This wheel turns the spindle of a CNC rotary indexer at 60:1 from a right-hand, single-start steel worm of module 2 and 20° pressure angle, 30 mm in pitch diameter, 33.6 mm over its tip and 25 mm at its root. It seats on a spindle shoulder 80 mm across, over a 60.98 mm diameter that is 10 mm long with 60 mm behind it; the worm's axis passes 75 mm from the spindle's and 10 mm behind the shoulder, in an eccentric tube that is turned to set the backlash to 0.015 mm, and a home-switch dog with two M4 screws, 16 mm apart on a line 50 mm from the axis, stands on the wheel 20 mm behind the shoulder; with the table at zero, the dog's middle lies 42.5° above the horizontal, on the right as seen from the front. It runs in oil in a 132 mm round chamber, gives 206 N m and must add little to a rotary play of 0.03 mm at 80 mm radius; we make 400 a year, and our gear hobber cuts spur gears only.

Bronze CuAl10 slides on a steel worm without seizing. The blank is turned and drilled; since the hobber cannot cut a throated wheel, a five-axis mill cuts the 60 teeth with a 2 mm ball, to the form the worm rolls out.

- **Teeth:** the pitch diameter is 120 mm, so the tooth force is 206 / 0.060 = 3.4 kN. A 13 mm throat radius wraps the worm and clears its root by 0.5 mm. The tooth roots are fully round, as the ball leaves them. The teeth are cut with 0.03 mm of backlash, which is 0.04 mm at 80 mm radius; the eccentric tube closes it to 0.015 mm, or 0.02 mm there.
- **Bore:** 61 mm. Its 0.02 mm of play lets the teeth be trued to the axis before the screws are tightened.
- **Web:** 10 mm thick inside a 20 mm rim, so the 5 mm heads of eight M5 screws lie below the rear face.
- **Pins:** holes for four 5 mm spring pins at 35 mm radius; 206 / (4 × 0.035) = 1.5 kN each.
- **Rear face:** two M4 threads for the dog, and two M6 threads to draw the wheel off.

CAD program (CadQuery, mm):

```python
"""Worm wheel. The origin is on the spindle's axis, 74 mm in front of the shoulder; z runs rearward and, seen from the front with the table at zero, x points right and y down."""

from math import asin, cos, degrees, hypot, pi, radians, sin, sqrt, tan

import cadquery as cq

PITCH = {3: 0.5, 4: 0.7, 5: 0.8, 6: 1, 8: 1.25}
CLEAR = {3: 3.4, 4: 4.5, 5: 5.5, 6: 6.6, 8: 9}


def tapped(size, depth):
    """A blind tapped hole under the origin, drawn at the major diameter."""
    r, core = size / 2, round(size - PITCH[size] + 0.001, 1) / 2
    drilled = depth + 2 * PITCH[size]
    return (
        cq.Workplane("XZ")
        .polyline([(0, 0), (r, 0), (r, -depth), (core, -depth), (core, -drilled), (0, -drilled - core * tan(radians(20)))])
        .close()
        .revolve(360, (0, 0, 0), (0, 1, 0))
    )


DRIVE_PIN = 5
MODULE, WHEEL_TEETH, WORM_R, WHEEL_AT, WHEEL_W, WHEEL_WEB, WHEEL_BORE_R = 2, 60, 15, 74, 20, 10, 30.5
WHEEL_R, LEAD, FLANK = MODULE * WHEEL_TEETH / 2, pi * MODULE, tan(radians(20))  # single-start worm, form ZA
RIM_R, THROAT_R = WHEEL_R + 1.5 * MODULE, WORM_R - MODULE  # the wheel's throat wraps the worm
WORM_PLAY = 0.03
WHEEL_BACK = WHEEL_AT + WHEEL_W
WORM_Y = WHEEL_AT + WHEEL_W / 2
SENSOR_ANGLE = -30
DOG_R = 58
DOG_HALF = 14
DOG_ANGLE = SENSOR_ANGLE + 1.5 - degrees(asin(DOG_HALF / DOG_R))  # its edge passes the switch 1.5 degrees before zero


def tooth_gap(h):
    """The gap that the worm's thread rolls out of the wheel, in the plane that lies h behind the middle of its face; its root is fully rounded."""

    def flank(r, side):
        high, rise = sqrt(r**2 - h**2), LEAD / (2 * pi)
        along = side * (LEAD / 4 + WORM_PLAY / 2 + (WORM_R - r) * FLANK) + rise * asin(h / r)
        touch = (high - WORM_R) / (side * FLANK * high / r + rise * h / r**2)
        x, turn = WHEEL_R + WORM_R - high, (along - touch) / WHEEL_R
        return cq.Vector(x * cos(turn) - touch * sin(turn), x * sin(turn) + touch * cos(turn), WORM_Y + h)

    mouth, root = hypot(WHEEL_R + WORM_R - RIM_R, h), WORM_R + MODULE
    a, b = ([flank(mouth + (root - mouth) * k / 3, side) for k in range(4)] for side in (-1, 1))
    down, up = cq.Edge.makeSpline(a), cq.Edge.makeSpline(b[::-1])
    arc = cq.Edge.makeTangentArc(a[-1], down.tangentAt(1), b[-1])
    floor = cq.Edge.makeSpline(arc.positions([k / 4 for k in range(5)]))
    return cq.Wire.assembleEdges([down, floor, up, cq.Edge.makeLine(b[0], a[0])])


gap = cq.Solid.makeLoft([tooth_gap(k * (WHEEL_W + 1) / 6) for k in range(-3, 4)])

# blank, recessed down to the web
wheel = (
    cq.Workplane("XY", origin=(0, 0, WHEEL_AT))
    .circle(RIM_R)
    .circle(WHEEL_BORE_R)
    .extrude(WHEEL_W)
    .faces(">Z")
    .workplane()
    .hole(2 * 43, WHEEL_W - WHEEL_WEB)
)
wheel = wheel.edges(cq.selectors.RadiusNthSelector(0)).chamfer(0.5)
wheel = wheel.faces(">Z").edges(cq.selectors.RadiusNthSelector(0)).chamfer(0.5)

# throat
throat = cq.Workplane("XZ").moveTo(WHEEL_R + WORM_R, WORM_Y).circle(THROAT_R).revolve(360, (0, 0, 0), (0, 1, 0))
wheel = wheel.cut(throat)

# screw and pin holes through the web
web = cq.Workplane("XY", origin=(0, 0, WHEEL_AT + WHEEL_WEB))
wheel = wheel.copyWorkplane(web).polarArray(35, 22.5, 360, 8).hole(CLEAR[5])
wheel = wheel.copyWorkplane(web).polarArray(35, 0, 360, 4).hole(DRIVE_PIN)

# taps for the dog and the puller
for v in (-8, 8):
    wheel = wheel.cut(tapped(4, 10).translate((50, v, WHEEL_BACK)).rotate((0, 0, 0), (0, 0, 1), DOG_ANGLE))
for angle in (45, 225):
    wheel = wheel.cut(tapped(6, 10).translate((50, 0, WHEEL_BACK)).rotate((0, 0, 0), (0, 0, 1), angle))

# teeth
gaps = [gap.moved(cq.Location((0, 0, 0), (0, 0, 1), (k + 0.5) * 360 / WHEEL_TEETH)) for k in range(WHEEL_TEETH)]
result = cq.Workplane(obj=wheel.val().cut(*gaps).clean())
```
